- Shields a 50 W servo motor on a robot's wrist from weld spatter. 1,200 a year.
- Datum: the gearbox flange's rear face, on the motor's axis; z runs back over the motor.
- The gearbox fills a 43.7 mm square with 7 mm corners, up to z = 8. It has an M3 tap at z = 4.5 in its −x side and another in its −y side.
- The motor is 40 mm square, its corners rounded by at least 5 mm, up to z = 76, then 36 mm round up to z = 94. Its socket stands out to x = 20, from y = 2 to 15 and from z = 79.5 to 90.5.
- A plug enters the motor from +x, at y = 10, z = 85. Its shank is 8 mm thick.
- Room outside: the wrist's web stands at x = 25, and a torch cable coupling at y = 31.
- It should be light, and come off without disturbing the motor.

A deep, thin-walled can is natural work for injection moulding, and the mould is small enough to pay at 1,200 a year. ABS of grade V0 is light and puts itself out if spatter lands on it.

The can is 48 mm square at its mouth, so it clears the web by 1 mm, or by 0.8 mm once the screws have drawn it against the gearbox. The floor is 2 mm thick and the side walls 1.8 mm, which leaves 44.4 mm inside at the mouth for the 43.7 mm gearbox. The draft narrows the inside to 44.12 mm at z = 8, where the gearbox ends. That is 0.2 mm a side. Side walls of 2 mm would leave only 0.01 mm a side there, while a moulded width like this varies by some 0.2 mm either way, so many cans would jam. It is 98 mm long, with 2 mm between the motor's end and the floor.

One degree of draft lets it leave the mould. At z = 76 the inside is still 41.7 mm wide, around a 40 mm motor.

Two 3.4 mm holes near the mouth take the screws, on the two sides that are free to reach. A 10 mm hole lets the plug in. All three are drilled after moulding, so the mould needs no side slides.

The part in CadQuery (millimetres):

```python
"""Motor cover. The moulded can over the twist motor; its mouth is at z = 0."""

import cadquery as cq

CLEAR = {3: 3.4, 4: 4.5, 5: 5.5, 6: 6.6, 8: 9, 10: 11, 16: 18}
GEARBOX_SQUARE = 48
CAN_LONG, CAN_WALL, CAN_DRAFT = 98, 2, 1
CAN_SIDE = 1.8  # the side walls, thinner than the floor, so that the drafted room clears the gearbox


def square(side, radius):
    return cq.Sketch().rect(side, side).vertices().fillet(radius)


def motor_cover_room():
    return (
        cq.Workplane("XY")
        .placeSketch(square(GEARBOX_SQUARE - 2 * CAN_SIDE, 7 + CAN_WALL - CAN_SIDE))
        .extrude(CAN_LONG - CAN_WALL, taper=CAN_DRAFT)
        .faces(">Z")
        .edges()
        .fillet(2)
    )


def motor_cover_moulding():
    can = (
        cq.Workplane("XY")
        .placeSketch(square(GEARBOX_SQUARE, 7 + CAN_WALL))
        .extrude(CAN_LONG, taper=CAN_DRAFT)
        .faces(">Z")
        .edges()
        .fillet(2 + CAN_WALL)
    )
    return can.cut(motor_cover_room())


CAN_SCREWS = [
    cq.Workplane("YZ", origin=(-GEARBOX_SQUARE / 2, 0, 4.5)).circle(CLEAR[3] / 2).extrude(3),
    cq.Workplane("XZ", origin=(0, -GEARBOX_SQUARE / 2, 4.5)).circle(CLEAR[3] / 2).extrude(-3),
]
CAN_HOLES = [
    *CAN_SCREWS,
    cq.Workplane("YZ", origin=(GEARBOX_SQUARE / 2, 10, CAN_LONG - 13)).circle(10 / 2).extrude(-4),
]  # the last for the motor's plug

can = motor_cover_moulding()
for hole in CAN_HOLES:
    can = can.cut(hole)

result = can
```
